- Job: a loose steel block turns on an upright 14 mm pin in a bar bender, and must be held up off the leg below so that a moving arm can pass under it.
- Leg: 8 mm thick, with 14.6 mm holes (after painting) every 21 mm. The pin takes one hole and this part the next.
- Block: 38.1 mm square, 47.6 mm high, bored 14.5 mm, 0.5 kg. Its nearest side may lie only 10.55 mm from the pin's axis.
- Moving arm: its lower leg's top face normally lies 8 mm above the fixed leg, or up to 9.9 mm at the top of its play, and its upper leg starts 64 mm above it.
- Beneath the fixed leg there are 4 mm of free space.
- Set and moved by hand, without tools; 2,000 a year.

A headed pin dropped into the next hole does this with no fastening. It is turned in one piece from 11SMnPb30 bar and blackened.

The head is 11 mm high. That puts the block 3 mm above the arm's lower leg as it normally lies, and clear of it at the top of its play too. There 1.1 mm is left, and the block, held up at one side, leans on its pin: 0.5 mm of play over 47.6 mm of bore lets its far side, up to 36 mm from the head, drop 36 x 0.5 / 47.6 = 0.4 mm. The remaining 0.7 mm also leaves room for the pin's own play in the legs. With a 10 mm head only 0.1 mm would be left before the block leans, and the arm would rub it by 0.3 mm. The block's top is at 58.6 mm, below the upper leg.

The head's diameter is squeezed from two sides. The neighbouring pin's surface is 21 - 7 = 14 mm from this part's axis, so a 26 mm head clears it by 1 mm. The block's shortest side ends 10.45 mm from the axis, so the head reaches about 2.5 mm under it, its own chamfer included. That is little, but it only carries weight.

The shank is 14 mm, loose enough to lift out by hand, and 8 mm long, flush with the leg's underside. Both end rims are chamfered 0.5 mm.

The part in FreeCAD (millimetres):

```python
"""Block support. Stands in the hole behind the block's pin, and holds the block up for the arm to pass under."""

import FreeCAD as App
import Part
from FreeCAD import Vector

EDGE = 0.5  # broken edges
STRAP_T = 8
PIN_D = 14
SUPPORT_D = 26
SUPPORT_H = 11  # the leaning block still clears the arm at the top of its play
head_d = SUPPORT_D
head_h = SUPPORT_H
shank_d = PIN_D
shank_l = STRAP_T

head = Part.makeCylinder(head_d / 2, head_h)
shank = Part.makeCylinder(shank_d / 2, shank_l, Vector(0, 0, -shank_l))

body = head.fuse(shank).removeSplitter()
end_edges = [
    e for e in body.Edges
    if min(abs(e.CenterOfMass.z - z) for z in (-shank_l, head_h)) < 1e-4
]
result = body.makeChamfer(EDGE, end_edges)
Part.show(result)
```
